Moving arm of a hand crimper, 50,000 a year, stored damp. Datum: hinge axis, arm closed, x to the hand, y away from the fixed arm, z from mid-width; positions x/y in mm.

It swings 11° between the fixed arm's cheeks, 12.2 apart, on a 5.88 pin. Open, it must stop on the fixed arm's 3.9 pin at 6.7/−5.8; closed, on a ledge at y 8, x 16–41.

It carries 3.9 pins at 20.3/14.2 and 34.1/13.5, which drive the punches, and a 3 mm pin at 141.8/17.4 for a strut. Two 0.8 mm blades lie flat on its outsides, each on an M3 screw: in front at 54.4/5.5, behind at 51.1/5.5. Their end notches, 2.6 wide, are centred 1 above the screw, with roots for locating at ±8.6 in front and ±5.7 behind.

A grip with side windows at 100/15.2 snaps on from x 83. The hand gives 300 N at x 145; the first punch pin takes 2,140 N.

Both sides of this arm work, so it is a U: two walls that share the punch pins, joined by a spine at y = 24 mm. It is folded from 1.5 mm C45 sheet in a progressive die, 12 mm over the walls, hardened to 40 HRC, blackened and oiled, as blackening alone would rust in the damp. The pin holes are sized in line after folding.

The walls' lower edges run at y = 8 and land on the ledge as the closed stop. At the nose they form a heel, whose face meets the 3.9 mm pin at 11° open. Neither stop needs another part on this arm. The cheeks run into the spine with R2.5 to ease the stress.

A 1.5 mm wall is thin for an M3 thread, so collars drawn inward bring it to 2.7 mm, over five turns. Pegs half-sheared from the walls, 2.4 mm across and 0.7 mm high, sit in the blades' notches and keep them from turning on their single screws. Two lanced barbs hold the grip.

The part in FreeCAD (millimetres):

```python
"""Punch arm."""

from math import atan2, cos, degrees, radians, sin, sqrt, tan
import FreeCAD as App
import Part
from FreeCAD import Vector

OPEN = 11  # degrees from closed: on the stop pin
PLAY = 0.1  # comes off the pins
SHEET, BEND = 1.5, 2.25
PUNCH_HALF = 6  # half the width over the walls
SPINE, SPINE_START, SPINE_R = 24, 12.7, 2.5  # SPINE_R blends the cheeks into the spine
FOLD = SPINE - BEND - SHEET  # the walls are flat up to here
NEUTRAL = BEND + 0.43 * SHEET
NOSE, NOSE_R, CHEEK = 7.5, 14, 21.8  # CHEEK is measured round the bend
TANG_END = 160
TAPER = 6.2  # degrees, of the inner edges of tangs and grips
GRIP_CORNER, GRIP_LIP = (83, 5.8), 1.9
PIVOT_D = 6
PIN_D = 4
DOWEL_HOLE = 3.05
STOP_PIN = (6.7, -5.8)
HOUSING_PIN = (141.8, 17.4)
X8 = 19.7
X6 = 33.5
BRIDGE_TOP = 8
PIN_Y = {X8: 14.2, X6: 13.5}
PIN_LEAD = 0.6  # closed, each pin stands this far past the middle of the punches it drives: it crosses that middle in the last 3 degrees of closing
PEG_D = 2.4
PEG_H = 0.7
COLLAR = 1.2
UPPER_BLADE = dict(at=(54.4, 5.5), pegs=8.6)
CUTTER = dict(at=(51.1, 5.5), pegs=5.7)
PEG_RISE = 1
BARB, BARB_L, BARB_W, BARB_RISE = (100, 15.2), 4, 3.2, 10  # lanced from each tang wall: they sink into the skin that fills a window of the core, and catch on its edge


def turned(point, angle):
    x, y = point
    a = radians(angle)
    return x * cos(a) - y * sin(a), x * sin(a) + y * cos(a)


def inner_edge(x, inset=0):
    return GRIP_CORNER[1] + (x - GRIP_CORNER[0]) * tan(radians(TAPER)) + inset


def tang(y):
    """The corners that end a wall whose inner edge runs at y."""
    knee = GRIP_CORNER[0] + (y - inner_edge(GRIP_CORNER[0], GRIP_LIP)) / tan(radians(TAPER))
    return [(knee, y, 20), (TANG_END, inner_edge(TANG_END, GRIP_LIP), 1.5)]


def punch_pin(x):
    return x + PIN_LEAD, PIN_Y[x]


HEEL_ANGLE = degrees(atan2(STOP_PIN[1], STOP_PIN[0])) - OPEN
HEEL = [(*turned((r, y), HEEL_ANGLE), c) for r, y, c in [(11.5, (PLAY - PIN_D) / 2, 1), (6.3, (PLAY - PIN_D) / 2, 1.5), (6.3, 6, 3)]]
PUNCH_WALL = [(-NOSE, -7, 7), (3, -11.5, 2), *HEEL, (8.9, BRIDGE_TOP, 6.5), (42.9, BRIDGE_TOP, 1), (42.9, 2, 1), (66.6, 2, 0.8),
              (67.3, 0.5, 0.8), (70, 0.5, 0.8), (70, 8.7, 1), *tang(8.7)]


def outline(corners):
    """A face through corners (x, y, radius)."""
    points = [Vector(x, y, 0) for x, y, radius in corners]
    bends = []
    for i, (x, y, radius) in enumerate(corners):
        corner = points[i]
        back = (points[i - 1] - corner).normalize()
        on = (points[(i + 1) % len(points)] - corner).normalize()
        half = back.getAngle(on) / 2
        reach = radius / tan(half)
        middle = corner + (back + on).normalize() * (radius / sin(half) - radius)
        bends.append((corner + back * reach, middle, corner + on * reach))

    edges = []
    for i, (first, middle, last) in enumerate(bends):
        if corners[i][2]:
            edges.append(Part.Arc(first, middle, last).toShape())
        edges.append(Part.LineSegment(last, bends[(i + 1) % len(bends)][0]).toShape())
    return Part.Face(Part.Wire(edges))


def channel(half, back, mouth, t, r):
    """Section (y, z) of a folded U."""
    inside = back - t
    return outline([(mouth, half, 0), (back, half, r + t), (back, -half, r + t), (mouth, -half, 0),
                    (mouth, t - half, 0), (inside, t - half, r), (inside, half - t, r), (mouth, half - t, 0)])


def nose_cut(x, half):
    """What the nose's outline takes out of the fold at x."""
    rise = sqrt(NOSE_R**2 - min(x + NOSE - NOSE_R, 0) ** 2) - NOSE_R + CHEEK - FOLD
    y, z, a = FOLD, half - BEND - SHEET, rise / NEUTRAL
    corners = [(y + sin(a), z + cos(a)), (y + 5 * sin(a), z + 5 * cos(a)), (y + 6, z + 5 * cos(a))]
    points = [Vector(x, y, up * z) for up in (1, -1) for y, z in corners[::up]]
    if abs(a) < 1e-6:  # the lower side is one straight line
        points = [points[4], *points[1:4]]
    return Part.makePolygon([*points, points[0]])


def folded_arm(half, edge):
    """A U with its spine above the pivot, and two walls with this edge."""
    level = NOSE_R - NOSE  # from here on the cheek's edge is straight
    start = level - sqrt(NOSE_R**2 - (NOSE_R - CHEEK + FOLD) ** 2)
    section = channel(half, SPINE, FOLD - 1, SHEET, BEND)
    section.Placement = App.Placement(Vector(start, 0, 0), App.Rotation(Vector(1, 1, 1), 120))  # x, y to y, z
    arm = section.extrude(Vector(TANG_END - start, 0, 0))
    nose = [nose_cut(start + (level - start) * k / 4, half) for k in range(5)]
    arm = arm.cut(Part.makeLoft(nose, True, False, False, 8))  # solid, smooth, open, up to degree 8
    arm = arm.cut(Part.Face(nose_cut(level, half)).extrude(Vector(SPINE_START - level, 0, 0)))

    blends = [
        e for e in arm.Edges
        if isinstance(e.Curve, Part.Line)
        and all(abs(v.X - SPINE_START) < PLAY for v in e.Vertexes)
        and abs(e.Vertexes[0].Y - e.Vertexes[-1].Y) > PLAY
    ]
    arm = arm.makeFillet(SPINE_R, blends)

    wall = outline([(TANG_END, CHEEK, 0), (-NOSE, CHEEK, NOSE_R), *edge])
    for z in (half - SHEET, -half):
        flat = Part.makeBox(400, 2 * FOLD, SHEET, Vector(-200, -FOLD, z))
        arm = arm.fuse(wall.translated(Vector(0, 0, z)).extrude(Vector(0, 0, SHEET)).common(flat))

    root, high = BARB[0] + BARB_L / 2, BARB_L * sin(radians(BARB_RISE))

    def barb(way, z):
        y = BARB[1] - BARB_W / 2
        points = [Vector(root, y, way * z), Vector(root - BARB_L, y, way * z), Vector(root - BARB_L, y, way * (z + high))]
        return Part.Face(Part.makePolygon([*points, points[0]])).extrude(Vector(0, BARB_W, 0))

    for way in (1, -1):
        arm = arm.fuse(barb(way, half)).cut(barb(way, half - SHEET))
    return arm


def pegs(blade):
    x, y = blade["at"]
    return [(x + way * blade["pegs"], y + PEG_RISE) for way in (-1, 1)]


def cylinders(points, z, radius, height):
    """Cylinders centred on these points at height z."""
    return [Part.makeCylinder(radius, height, Vector(x, y, z - height / 2)) for x, y in points]


arm = folded_arm(PUNCH_HALF, PUNCH_WALL)
for at, d in [((0, 0), PIVOT_D), (HOUSING_PIN, DOWEL_HOLE), (punch_pin(X8), PIN_D), (punch_pin(X6), PIN_D)]:
    arm = arm.cut(cylinders([at], 0, d / 2, 4 * PUNCH_HALF))
for blade, way in ((UPPER_BLADE, 1), (CUTTER, -1)):
    inner, outer = way * (PUNCH_HALF - SHEET), way * PUNCH_HALF
    # an M3 thread in a drawn collar
    arm = arm.fuse(cylinders([blade["at"]], inner, (3 + SHEET) / 2, 2 * COLLAR))
    arm = arm.cut(cylinders([blade["at"]], inner, 1.5, 2 * SHEET + 1))
    # half-sheared pegs
    arm = arm.fuse(cylinders(pegs(blade), outer, PEG_D / 2, 2 * PEG_H))
    arm = arm.cut(cylinders(pegs(blade), inner, PEG_D / 2, 2 * PEG_H))

result = arm.removeSplitter()
Part.show(result)
```
